A connector box stands on top of a motor frame, and the joint under it must keep out splashed coolant and oil. Sizes are from the centre of the box's screw pattern, y to the rear.
- Box foot: 46 mm wide, from y = -36.5 to +23; walls 2.5 thick, with bosses at the screws.
- Four M3 screws on a 34.9 square pass through the joint.
- The frame's top is flat here. Inside the joint it carries a grommet 14 across at y = 12, and a milled earth seat from y = -32.5 to -22.5, reaching 17 to one side. Both stay uncovered.
- The closed joint is 0.5 high.
- The box is lifted off for repairs. Its foot has three notches for a lever, each 1 high, 0.8 deep and about 9 long: one in the middle of the front, and one on each side at y = -17.45.
- 4,000 a year, plus spares.

Both faces are flat, so a flat gasket is enough. NBR stands oil and coolant, and sheet cut on a steel-rule die needs no mould.

I use 0.6 sheet. Closed to 0.5 it is squeezed by 17%, enough to seal without being pushed out sideways.

The outline is 45.6 by 58.5, a little inside the box's foot, so its edge shows only in the three notches. There up to 0.6 of the rubber lies bare, and at least 1.7 of the wall still presses on it. The web is 3.2 wide, more than the 2.5 wall above it. It cannot grow much: the opening passes the grommet and the earth seat with only 0.3 mm to spare.

Round each 3.4 screw hole the rubber widens to a 9.8 disc, which keeps the same 3.2 of web about the screw. Once the screws are in, these discs also keep the gasket from shifting. It is the same either way up.

The model, in OpenSCAD:

```openscad
// Box gasket.

$fn = 96;

LEAD = 0.5;  // from the foot's front and rear edges in to the gasket's
GASKET_T = 0.6;
CLEAR = 3.4;  // clearance hole of an M3 screw
BOX_W = 46;
BOX_FRONT = 36.5;
BOX_REAR = 23;
BOX_CORNER_R = 1.5;
POWER_PITCH = 34.9;

function square_of(pitch) =
    [for (s = [[1, 1], [-1, 1], [-1, -1], [1, -1]]) s * pitch / 2];

GASKET_WEB = 3.2;

front = LEAD - BOX_FRONT;
width = BOX_W - 0.4;
depth = BOX_REAR - LEAD - front;

module rounded_rectangle(w, h, r) {
    offset(r = r)
        square([w - 2 * r, h - 2 * r], center = true);
}

module gasket() {
    linear_extrude(height = GASKET_T)
        difference() {
            union() {
                translate([0, (front + BOX_REAR - LEAD) / 2])
                    difference() {
                        rounded_rectangle(width, depth, BOX_CORNER_R);
                        rounded_rectangle(width - 2 * GASKET_WEB, depth - 2 * GASKET_WEB, 1);
                    }
                for (p = square_of(POWER_PITCH))
                    translate(p)
                        circle(r = CLEAR / 2 + GASKET_WEB);
            }
            for (p = square_of(POWER_PITCH))
                translate(p)
                    circle(r = CLEAR / 2);
        }
}

gasket();
```
